A lever in a circuit breaker is built from two steel plates, each 6 mm thick and 34 mm high at the pivot, and this part joins them there. At the lever's ends, blades 10 mm thick must swing freely between the plates, while the pair has to pass between cheeks 23 mm apart. The lever turns by 10° in all on a 10 mm pin that carries 5.3 kN. Needed: 4,500 a year, three to a breaker.

What sets the length is the play of the blades: at 10.5 mm they have 0.25 mm on each side, and the lever comes to 22.5 mm over both plates, which fits between the cheeks.

A plain ring parted from S355 bar is all it takes, and it welds to plates of the same steel. I make it 30 mm outside, so a ledge of 2 mm is left under the plates' 34 mm edge for the fillet weld.

The 10 mm bore is finished in line with the plates after welding. Pin and lever then bear on each other over the full 22.5 mm, at 5,300 / (10 × 22.5) = 24 MPa.

CAD program (CadQuery, mm):

```python
"""Lever hub."""

import cadquery as cq

PIN_D = 10
FORK_GAP = 10.5
LEVER_HUB_D = 30

inside = PIN_D
outside = LEVER_HUB_D
length = FORK_GAP

result = (
    cq.Workplane("XY")
    .circle(outside / 2)
    .circle(inside / 2)
    .extrude(length)
)
```
